A small clear push key in the roof of a valve actuator works a switch on the circuit board. This part keeps water out round the key and holds the key up against the roof.
- Key: a flange 7 mm across; below it a stem that tapers from 3.3 to 3.1 mm over 4.9 mm.
- Roof: a flat ring, 11.8 mm inside and 15 mm outside, level with the flange's underside. The part may be bonded to it.
- Motion: the key goes down 0.55 mm and must come back by itself. The switch lies 5.2 mm below the flange, 0.3 mm under the stem's tip.
- A lamp on the board must show through the key.
- Splashes and dust, IP54, 0 to 50 °C.
- 50,000 a year, one in each actuator.

A flat disc does all three jobs: it seals, it carries the key and it springs back. I make it 15 mm across to cover the whole bonding ring, which gives 1.6 mm of glued width all round.

The hole is 3 mm, and the key's 3.3 mm stem stretches it by 10%, so it seals without glue on the moving side. The flange rests on the disc.

Between flange and ring 2.4 mm is free to flex. At 0.55 mm of travel that strip becomes √(2.4² + 0.55²) = 2.46 mm long, under 3% of stretch, which TPU recovers from. A thickness of 0.5 mm keeps it soft under a finger.

It is moulded in translucent TPU, so the lamp's light gets through. The gate is at the rim, away from the sealing edge of the hole.

CAD program (build123d, mm):

```python
"""Key diaphragm. Stuck under the lid by its rim, it seals the key's hole and holds the key up"""

from math import radians, tan
from build123d import *

DIAPHRAGM_D = 15
DIAPHRAGM_T = 0.5
CUT = Mode.SUBTRACT


def outline(corners):
    with BuildSketch() as sketch:
        Polygon(*[c[:2] for c in corners], align=None)
        for x, y, *r in corners:
            if any(r):
                fillet(sketch.vertices().sort_by_distance((x, y, 0))[0], r[0])
    return sketch.face()


def turned(profile, places=((0, 0),), mode=Mode.ADD):
    """A profile of (diameter, z), revolved about an upright axis at each place."""
    corners = [(0, profile[0][1]), *[(d / 2, *rest) for d, *rest in profile], (0, profile[-1][1])]
    solid = Solid.revolve(Plane.XZ * outline(corners), 360, Axis.Z)
    with Locations(*places):
        add(solid, mode=mode)


def boss(d, start, end, places=((0, 0),), draft=0, mode=Mode.ADD):
    turned([(d, start), (d - 2 * abs(end - start) * tan(radians(draft)), end)], places, mode)


def hole(d, start, end, places=((0, 0),), draft=0):
    boss(d, start, end, places, draft, CUT)


with BuildPart() as part:
    boss(DIAPHRAGM_D, 0, DIAPHRAGM_T)
    hole(3, 0, DIAPHRAGM_T)

result = part.part
```
